This part is the rear half of the lower arm of a hand-held plier stapler. It joins the jaw to the main pivot. Distances are from the pivot pin's axis, forward and up.
- The pivot pin is 4 mm and runs across the stapler.
- The jaw's flat back is 14.1 mm wide and lies 15 mm below the axis. It ends 51 mm forward and has two 3.1 mm holes, 56 and 78.5 mm forward.
- A magazine 11.3 mm wide swings down into this part by 4.3 degrees. Its underside is 3.5 mm below the axis at rest.
- The upper arm's walls are 15 mm apart inside and straddle this part at the pin.
- The paper needs the space from 95 mm forward.
- In a hard squeeze the pin presses down with 400 N.
- Damp counters; it must stay bright.
- 200,000 a year.

A magazine that drops in from above, and a pin that needs support on both sides of it, ask for a channel open upward. I make it of 1.2 mm C45 strip in a progressive die, then harden and chrome it.

Outside it is 14.1 mm wide, flush with the jaw and 0.45 mm clear of the upper arm on each side. That leaves 11.7 mm inside, 0.2 mm per side for the magazine. The bends have a 1.8 mm inside radius, 1.5 times the sheet.

The floor lies on the jaw and runs to 83.5 mm forward, past both rivet holes and clear of the paper. The walls stand 11.7 mm high. Where the jaw ends, the pin's load bends the channel with 400 × 51 = 20,400 N mm, about 270 MPa at the walls' upper edges. That leaves soft C45 strip little margin, so it is hardened.

At the rear the walls rise into two rounded ears with 4.25 mm holes. Each ear bears 200 N on 4 × 1.2 mm, some 42 MPa.

The part in FreeCAD (millimetres):

```python
"""Cradle."""

import FreeCAD as App
import Part
from FreeCAD import Vector

PIN_HOLE = 4.25
JAW_RIVETS = (-78.5, -56)
JAW_RIVET_HOLE = 3.1
SEAM = -15
JAW_W = 14.1
CRADLE_T = 1.2
CRADLE_R = 1.8
CRADLE_FRONT, CRADLE_REAR = -83.5, -5.5
CRADLE_WALL = [(CRADLE_FRONT, -3.3, 2), (-13, -3.3, 3), (-3.5, 4, 4), (4, 4, 3.9), (4, -4, 3.9), (CRADLE_REAR, -4, 4.5)]  # ears


def bar(width, back, r):
    """A bar along x, width across, with its two lower edges rounded."""
    box = Part.makeBox(10 - CRADLE_FRONT, width, 10 - back, Vector(CRADLE_FRONT, -width / 2, back))
    lower = [e for e in box.Edges if e.BoundBox.XLength > 1 and e.BoundBox.ZMax < back + 0.01]
    return box.makeFillet(r, lower)


def channel(width, t, r, back):
    """A U channel, width across outside, r the inside radius of its bends."""
    return bar(width, back, r + t).cut(bar(width - 2 * t, back + t, r))


def wall_outline(top, back):
    """The side view of a channel whose walls end in the corners of top, as a solid."""
    points = [(top[0][0], back), *[c[:2] for c in top], (top[-1][0], back)]
    points.append(points[0])
    outline = Part.makePolygon([Vector(x, -JAW_W, z) for x, z in points])
    side = Part.Face(outline).extrude(Vector(0, 2 * JAW_W, 0))
    for x, z, r in top:
        corner = Vector(x, 0, z)
        edge = min(side.Edges, key=lambda e: e.CenterOfMass.distanceToPoint(corner))
        side = side.makeFillet(r, [edge])
    return side


pin = Part.makeCylinder(PIN_HOLE / 2, 4 * JAW_W, Vector(0, -2 * JAW_W, 0), Vector(0, 1, 0))
side = wall_outline(CRADLE_WALL, SEAM).cut(pin)

cradle = channel(JAW_W, CRADLE_T, CRADLE_R, SEAM).common(side)
for x in JAW_RIVETS:
    cradle = cradle.cut(Part.makeCylinder(JAW_RIVET_HOLE / 2, CRADLE_T + 2, Vector(x, 0, SEAM - 1)))

result = cradle
Part.show(result)
```
